- Drives the tool spindle of a robot wrist, at a right angle to it.
- Datum: the point where both axes cross; distances along the pinion's own axis.
- Mate: straight bevel gear, 30 teeth, module 2.5, face 8 mm. Reduction 5:3.
- Bearings: a pair, each 12 × 28 × 8, from 43 to 59 mm. Shims of about 0.5 mm at each end set the mesh.
- Driving gear beyond them: hub bore Ø11, 20 long, starting at 59.5 mm, with a 4 × 4 × 16 key and an M10 × 1 nut, 5 high.
- A Ø54 sleeve turns on the spindle's axis; stay more than 27 mm from that axis.
- Torque at the spindle: 15 N·m rated, 40 peak, reversing.
- Oil bath; 2,000 a year.

30 teeth at 5:3 call for 18 on the pinion. Its shaft is only 12 mm thick in the bearings, so teeth and stem are one piece: turned from 16MnCr5, teeth and key seat milled, case-hardened, both seats ground, then lapped with the mate.

- 40 N·m at the gear's mean radius of 34 mm is 1,175 N. On 8 mm of face that makes about 200 MPa at the tooth root, which a hardened case carries.
- The teeth overhang the bearing by only about 8.5 mm, so the Ø12 stem bends at 1,175 × 8.5 / 170 = 59 MPa.
- A Ø17 collar behind the teeth bears on the shim.
- The Ø11 seat is 0.02 mm oversize for a light press; the key secures it when the drive reverses.
- The toes end 29.8 mm from the crossing point, 2.8 mm clear of the sleeve.

The model, in build123d:

```python
"""Bevel pinion."""

import math
from typing import NamedTuple
from build123d import *

SHIM = 0.5  # the middle size of a set in steps of 0.02, chosen at assembly


def way(side):
    """The direction "+X" ... "-Z"."""
    return Vector(*((1 if side[0] == "+" else -1) * (axis == side[1]) for axis in "XYZ"))


def point(side, level, spot=(0, 0)):
    """level is the coordinate along the side's axis, spot the other two in their order."""
    xyz = list(spot[:2])
    xyz.insert("XYZ".index(side[-1]), level)
    return Vector(*xyz)


def polar(radius, angle, centre=(0, 0)):
    return (centre[0] + radius * math.cos(math.radians(angle)), centre[1] + radius * math.sin(math.radians(angle)))


def both(half):
    """The lower half of an outline or hole pattern, followed by its mirror image."""
    return [*half, *((u, -v, *rest) for u, v, *rest in reversed(half))]


def belt_arcs(discs):
    """Start, middle and end of each arc of a belt laid anticlockwise round discs (u, v, r); r < 0 is a hollow."""
    normals = []
    for a, b in zip(discs, [*discs[1:], discs[0]]):
        heading = math.atan2(b[1] - a[1], b[0] - a[0])
        normals.append(math.degrees(heading - math.acos((a[2] - b[2]) / math.dist(a[:2], b[:2]))))
    arcs = []
    for disc, first, last in zip(discs, [normals[-1], *normals], normals):
        span = (last - first) % 360 if disc[2] > 0 else -((first - last) % 360)
        arcs.append([polar(disc[2], first + span * share, disc) for share in (0, 0.5, 1)])
    return arcs


def belt(axis, level, discs, grow=0):
    """Sketch of arcs and tangents across an axis."""
    arcs = [[point(axis, level, p) for p in arc] for arc in belt_arcs([(u, v, r + grow) for u, v, r in discs])]
    edges = []
    for arc, following in zip(arcs, [*arcs[1:], arcs[0]]):
        edges += [Edge.make_three_point_arc(*arc), Edge.make_line(arc[2], following[0])]
    return Face(Wire(edges))


def slab(axis, start, end, discs, draft=0, edge=0):
    """A belt outline drawn from start to end; it narrows by the draft, and its far edge is rounded."""
    near, far = belt(axis, start, discs), belt(axis, end, discs, -draft * abs(end - start))
    if draft:
        solid = Solid.make_loft([near.outer_wire(), far.outer_wire()], ruled=True)
    else:
        solid = Solid.extrude(near, point(axis, end - start))
    if edge:
        rim = [e for e in solid.edges() if abs(e.center().dot(way("+" + axis)) - end) < 1e-3]
        solid = solid.fillet(edge, rim)
    return solid


def corner_arcs(corners):
    """For each corner (u, v) or (u, v, r) of a polygon: the point, or start, middle and end of its fillet."""
    out = []
    for before, here, after in zip([corners[-1], *corners], corners, [*corners[1:], corners[0]]):
        if len(here) == 2:
            out.append([here])
            continue
        tip = Vector(*here[:2])
        back, forth = ((Vector(*p[:2]) - tip).normalized() for p in (before, after))
        half = math.acos(back.dot(forth)) / 2
        leg, sag = here[2] / math.tan(half), here[2] / math.sin(half) - here[2]
        out.append([(p.X, p.Y) for p in (tip + back * leg, tip + (back + forth).normalized() * sag, tip + forth * leg)])
    return out


def polygon(axis, level, corners):
    """Sketch of a polygon with filleted corners across an axis."""
    runs = [[point(axis, level, p) for p in run] for run in corner_arcs(corners)]
    edges = []
    for run, following in zip(runs, [*runs[1:], runs[0]]):
        edges += [Edge.make_three_point_arc(*run)] if len(run) == 3 else []
        edges.append(Edge.make_line(run[-1], following[0]))
    return Face(Wire(edges))


def prism(axis, start, end, corners):
    return Solid.extrude(polygon(axis, start, corners), point(axis, end - start))


def stepped(start, outside, inside=(), edge=0.4):
    """Section of a turned piece from steps (diameter, up to z), with its standing edges chamfered."""

    def flank(steps, sign):
        points, z = [], start
        for k, (diameter, end) in enumerate(steps):
            r = diameter / 2
            rise = [sign * (r - steps[j][0] / 2) if 0 <= j < len(steps) else 9 for j in (k - 1, k + 1)]
            low, high = (r > 0 and edge > 0 and step > edge + 0.2 for step in rise)
            points += [(r - sign * edge, z), (r, z + edge)] if low else [(r, z)]
            points += [(r, end - edge), (r - sign * edge, end)] if high else [(r, end)]
            z = end
        return points

    return flank(outside, 1) + flank(inside or [(0, outside[-1][1])], -1)[::-1]


class Slot(NamedTuple):
    """A straight slot with round ends between two spots."""

    side: str
    spots: list
    d: float
    top: float
    floor: float

    def solids(self):
        return [slab(self.side[1], self.top, self.floor, [(*spot, self.d / 2) for spot in self.spots])]


def machine(cuts):
    """Takes the features out of the part that is being built."""
    for cut in cuts:
        add(cut.solids(), mode=Mode.SUBTRACT)


class Flange(NamedTuple):
    """A sheet piece's bent edge from a to b; this part has none. Its own corners are (along that edge, out from the bend)."""

    a: tuple
    b: tuple
    angle: float
    corners: list
    holes: list = []

    @property
    def length(self):
        return math.dist(self.a, self.b)

    @property
    def heading(self):
        return math.degrees(math.atan2(self.b[1] - self.a[1], self.b[0] - self.a[0]))


def flipped(item):
    """A point, a list of points or a flange's two ends, with the sign of the second coordinate changed."""
    if isinstance(item, Flange):
        return item._replace(a=flipped(item.a), b=flipped(item.b))
    return [flipped(p) for p in item] if isinstance(item, list) else (item[0], -item[1], *item[2:])


PRESSURE_ANGLE = math.radians(20)
BACKLASH, BEVEL_BACKLASH = 0.06, 0.009  # of the module, on each gear; the bevel pair is set by shims


def half_gap(module, teeth, radius, backlash=BACKLASH):
    """Half the angle of an involute tooth gap at a radius."""
    base = module * teeth / 2 * math.cos(PRESSURE_ANGLE)
    roll = math.acos(base / max(radius, base))
    return (math.pi / 2 + backlash) / teeth + math.tan(roll) - roll - math.tan(PRESSURE_ANGLE) + PRESSURE_ANGLE


class Spur(NamedTuple):
    """Involute teeth from z0 to z1, one of them on +x."""

    module: float
    teeth: int
    z0: float
    z1: float

    @property
    def radius(self):
        return self.module * self.teeth / 2

    @property
    def tip_d(self):
        return self.module * (self.teeth + 2)

    def gaps(self):
        root, tip = self.radius - 1.25 * self.module, self.radius + 1.05 * self.module
        foot = max(self.radius * math.cos(PRESSURE_ANGLE), root + 0.2 * self.module)
        radii = (root, foot, (foot + tip) / 2, tip)
        left = [polar(r, math.degrees(half_gap(self.module, self.teeth, r))) for r in radii]
        right, out = flipped(left), (tip + self.module, 0)
        edges = [Edge.make_line(right[0], left[0])]
        for flank in (left, right):
            edges += [Edge.make_line(*flank[:2]), Edge.make_three_point_arc(*flank[1:]), Edge.make_line(flank[3], out)]
        gap = Pos(0, 0, self.z0) * Solid.extrude(Face(Wire(edges)), (0, 0, self.z1 - self.z0))
        return [Rot(0, 0, 360 * (k + 0.5) / self.teeth) * gap for k in range(self.teeth)]


class Keyway(NamedTuple):
    """A broached keyway on +x, out to a radius."""

    width: float
    out: float
    z0: float
    z1: float

    def solids(self):
        return [prism("Z", self.z0, self.z1, both([(0, -self.width / 2), (self.out, -self.width / 2)]))]


class Key(NamedTuple):
    """A square DIN 6885 A key; it lies on +x, behind or before a face."""

    shaft: float
    width: float
    length: float
    depth: float

    def seat(self, face, sense=-1):
        spots = [(0, face + sense * (0.8 + along)) for along in (self.width / 2, self.length - self.width / 2)]
        return Slot("+X", spots, self.width, self.shaft / 2 + 0.2, self.shaft / 2 - self.depth)

    def keyway(self, z0, z1):
        return Keyway(self.width, self.shaft / 2 + self.width - self.depth + 0.2, z0, z1)


class Bevel(NamedTuple):
    """Straight stub teeth for a right-angle pair; the apex is the origin, the body lies toward -z, a gap on +x."""

    teeth: int
    mate: int
    module: float = 2.5
    face: float = 8

    @property
    def cone(self):
        return math.atan2(self.teeth, self.mate)

    @property
    def distance(self):
        return self.module * math.hypot(self.teeth, self.mate) / 2

    @property
    def toe(self):
        return 1 - self.face / self.distance

    def at(self, height, share=1):
        """(radius, z) of the point that high over the pitch cone at the heel, drawn in toward the apex."""
        sin, cos = math.sin(self.cone), math.cos(self.cone)
        return (share * (self.distance * sin + height * cos), share * (height * sin - self.distance * cos))

    def flank(self, height):
        """A point on the +y flank of the first gap, at the heel."""
        teeth = self.teeth / math.cos(self.cone)
        radius = self.module * teeth / 2
        along, across = polar(radius + height, math.degrees(half_gap(self.module, teeth, radius + height, BEVEL_BACKLASH)))
        r, z = self.at(along - radius)
        return Vector(r, across, z)

    def crown(self):
        """The blank's section round the teeth, from the heel to the toe."""
        tip, under = 0.8 * self.module, -1.2 * self.module
        return [self.at(under), self.at(tip), self.at(tip, self.toe), self.at(under, self.toe)]

    def profile(self):
        return [self.flank(h * self.module) for h in (-1, -0.6, 0.1, 0.95)]

    def gaps(self):
        sections = []
        for share in (self.toe - 0.03, 1.03):
            left = [p * share for p in self.profile()]
            right = [Vector(p.X, -p.Y, p.Z) for p in left]
            edges = [Edge.make_line(right[0], left[0]), Edge.make_line(*left[:2]), Edge.make_three_point_arc(*left[1:])]
            edges += [Edge.make_line(left[3], right[3]), Edge.make_three_point_arc(*right[:0:-1])]
            sections.append(Wire([*edges, Edge.make_line(right[1], right[0])]))
        gap = Solid.make_loft(sections, ruled=True)
        return [Rot(0, 0, 360 * k / self.teeth) * gap for k in range(self.teeth)]


class Bearing(NamedTuple):
    bore: float
    outside: float
    width: float
    race: float  # where the inner ring ends
    sold_as: str
    grams: float = 0


BEARINGS = {
    "7001": Bearing(12, 28, 8, 18.2, "angular-contact ball bearing 7001A, 12 x 28 x 8, matched for light preload", 21),
    "7201": Bearing(12, 32, 10, 20.2, "angular-contact ball bearing 7201B, 12 x 32 x 10, matched for light preload", 36),
    "7202": Bearing(15, 35, 11, 22.7, "angular-contact ball bearing 7202B, 15 x 35 x 11, matched for light preload", 45),
    "NK15": Bearing(15, 23, 16, 15, "needle roller bearing NK15/16, 15 x 23 x 16", 22),
    "NK17": Bearing(17, 25, 16, 17, "needle roller bearing NK17/16, 17 x 25 x 16", 24),
    "NK20": Bearing(20, 28, 16, 20, "needle roller bearing NK20/16, 20 x 28 x 16", 27),
    "6801": Bearing(12, 21, 5, 15.5, "deep-groove ball bearing 6801, 12 x 21 x 5", 6),
    "6813": Bearing(65, 85, 10, 73, "deep-groove ball bearing 6813, 65 x 85 x 10", 130),
    "RB11012": Bearing(110, 135, 12, 122, "crossed-roller bearing RB11012, 110 x 135 x 12", 400),
    "RA6008": Bearing(60, 76, 8, 68, "crossed-roller bearing RA6008, 60 x 76 x 8", 90),
    "RA7008": Bearing(70, 86, 8, 78, "crossed-roller bearing RA7008, 70 x 86 x 8", 100),
}
SPUR_WHEEL = Spur(1, 22, -14, -6)
BEVEL_BEARING = -43
BEVEL_FACE = BEVEL_BEARING - 2 * BEARINGS["7001"].width
NUT_M = 8
NUT_LENGTH = 6
RELIEF = 2
WHEEL_LENGTH = -SPUR_WHEEL.z0


def shaft_end(face, length=WHEEL_LENGTH, m=NUT_M):
    """The tip, and the first steps from it toward the face that a wheel is drawn against: fine thread, relief."""
    nut = face - length
    return nut - NUT_LENGTH, [(m, nut), (m - 1.5, nut + RELIEF)]


J6_SEAT_D, J6_SEAT_PRESS, BEVEL_COLLAR = 11, 0.02, 17  # the driving gear is pressed and keyed on a ground seat
J6_HUB_LENGTH = 20
J6_KEY = Key(J6_SEAT_D, 4, 16, 2.5)
J6_NUT_M = 10
SMALL_BEVEL = Bevel(18, 30)
BEVEL_TIP, BEVEL_END = shaft_end(BEVEL_FACE - SHIM, J6_HUB_LENGTH, J6_NUT_M)
BEVEL_KEY_SEAT = J6_KEY.seat(BEVEL_FACE - SHIM)


def bevel_pinion_section():
    crown = SMALL_BEVEL.crown()
    seats = [(J6_SEAT_D + J6_SEAT_PRESS, BEVEL_FACE - 0.2), (BEARINGS["7001"].bore, BEVEL_BEARING + SHIM), (BEVEL_COLLAR, crown[0][1])]
    stem = stepped(BEVEL_TIP, [*BEVEL_END, *seats], edge=0.3)
    return [*stem[:-4], (BEVEL_COLLAR / 2, crown[0][1]), *crown, (0, crown[-1][1]), stem[-1]]


def along(place, *vector):
    return [round(v, 7) for v in (place * Pos(*vector or (0, 0, 1))).position - place.position]


section = bevel_pinion_section()
cuts = [BEVEL_KEY_SEAT]
gaps = SMALL_BEVEL.gaps()

with BuildPart() as piece:
    revolve(polygon("Y", 0, section), Axis.Z)
    machine(cuts)
    if gaps:
        add(gaps, mode=Mode.SUBTRACT)

result = piece.part
```
